- Turns the rotor shaft of a toy quadcopter and passes the rotor's lift to a bearing.
- Heights are measured from the top of the shaft's head, on the shaft's axis.
- Shaft: 2 mm, knurled to 2.1 from 0 to 4.8; the head below is 3.2 across.
- Bronze bush above: lower face at 6.1, 5 across; about 0.3 of end float is wanted.
- Pinion: PA6, 11 teeth, module 0.3, 20°, shift +0.3, 11.25 from the axis, teeth from 3.3 to 6.1.
- A wall stands around it at a radius of 10.3.
- Peak 8.4 mN m at the rotor and 0.55 N of lift; 4,900 rpm. No lubrication, and grit may get in.
- Low mass matters. 400,000 a year.

Module and centre distance ask for 64 teeth, with a shift of -0.3 to balance the pinion's. The wheel is then 19.6 mm over its tips and clears the wall by about 0.5 mm.

Acetal is the choice for a dry gear: it slides well on nylon and on the bronze that takes the lift. Moulding forms the teeth without further work.

A tooth sees 8.4 mN m / 9.6 mm = 0.9 N, so a rim 1.9 mm wide is enough. Behind it the web thins to 0.9 mm and has five 3.6 mm holes to save weight.

The hub is much longer than the rim, 5.8 mm, for two reasons. It gives the knurl its full length to grip in a 2.0 mm bore, which keeps the thin wheel square to the shaft. And its top, 0.3 mm below the bush, is the face that carries the lift.

The model, in build123d:

```python
"""Main gear. A thin wheel with lightening holes, pressed on the shaft's knurl.

The top of the shaft's head, from which the brief measures heights, is at z = 49.4 here.
"""

import math
from build123d import *

LEAD_IN = 0.3  # chamfer at the lower mouth of the bore
MODULE = 0.3
GEAR_TEETH = 64
PRESSURE_ANGLE = 20
SHIFT = 0.3
BACKLASH = 0.1
DEDENDUM = 1.4  # in modules; with the backlash it lets the centres close by 0.1
GEAR_Z, GEAR_W, GEAR_WEB, GEAR_RIM_D, GEAR_HUB_D, GEAR_HUB_Z = 53, 1.9, 0.9, 16.2, 4.2, 49.4
GEAR_HOLES, GEAR_HOLE_D, GEAR_HOLE_R = 5, 3.6, 5.1
KNURL_D = 2.1
BUSH_ZS = (55.5, 73)
END_FLOAT = 0.3
PRESS = 0.1


def tan(degrees):
    return math.tan(math.radians(degrees))


def post(x, y, root, tip, d, draft=0.0):
    """A boss or core pin along z: d across at its tip, wider toward its root by the draft."""
    at, length = Plane((x, y, root), x_dir=(1, 0, 0), z_dir=(0, 0, tip - root)), abs(tip - root)
    return Solid.make_cone(d / 2 + length * tan(draft), d / 2, length, at) if draft else Solid.make_cylinder(d / 2, length, at)


def lead_in(x, y, face, way, d):
    """The chamfer at the mouth of a hole that runs up (way 1) or down (-1) from a face."""
    return post(x, y, face, face + way * LEAD_IN, d, 45)


def tooth_outline(teeth, shift, thinning):
    """An involute spur wheel with a tooth on +x; thinning is its share of the backlash."""
    pitch, angle = MODULE * teeth / 2, math.radians(PRESSURE_ANGLE)
    base, tip, root = pitch * math.cos(angle), pitch + MODULE * (1 + shift), pitch - MODULE * (DEDENDUM - shift)
    involute = lambda a: math.tan(a) - a
    half = lambda r: (MODULE * (math.pi / 2 + 2 * shift * math.tan(angle)) - thinning * BACKLASH) / (2 * pitch) + involute(angle) - involute(math.acos(min(base / r, 1)))
    start = max(base, root)
    with BuildSketch() as wheel:
        with BuildLine():
            for k in range(teeth):
                at = lambda r, side, k=k: (r * math.cos(2 * math.pi * k / teeth + side * half(r)), r * math.sin(2 * math.pi * k / teeth + side * half(r)))
                for side in (1, -1):
                    ThreePointArc(at(start, side), at((start + tip) / 2, side), at(tip, side))
                    if root < base:
                        Line(at(root, side), at(base, side))
                Line(at(tip, -1), at(tip, 1))
                Line(at(root, 1), at(root, -1, k + 1))
        make_face()
    return wheel.sketch


GEAR_HUB_TOP = BUSH_ZS[0] - END_FLOAT

with BuildPart() as gear:
    extrude(Pos(0, 0, GEAR_Z) * tooth_outline(GEAR_TEETH, -SHIFT, 0.7), amount=GEAR_W, dir=(0, 0, 1))
    middle = GEAR_Z + GEAR_W / 2
    add([post(0, 0, middle + side * GEAR_W / 2, middle + side * GEAR_WEB / 2, GEAR_RIM_D, 10) for side in (1, -1)], mode=Mode.SUBTRACT)
    add([post(0, 0, middle, end, GEAR_HUB_D, 1) for end in (GEAR_HUB_Z, GEAR_HUB_TOP)])
    with Locations((0, 0, middle)):
        Hole((KNURL_D - PRESS) / 2, depth=GEAR_W * 3)
        with PolarLocations(GEAR_HOLE_R, GEAR_HOLES):
            Hole(GEAR_HOLE_D / 2, depth=GEAR_W)
    add(lead_in(0, 0, GEAR_HUB_Z, 1, KNURL_D - PRESS), mode=Mode.SUBTRACT)

result = gear.part
```
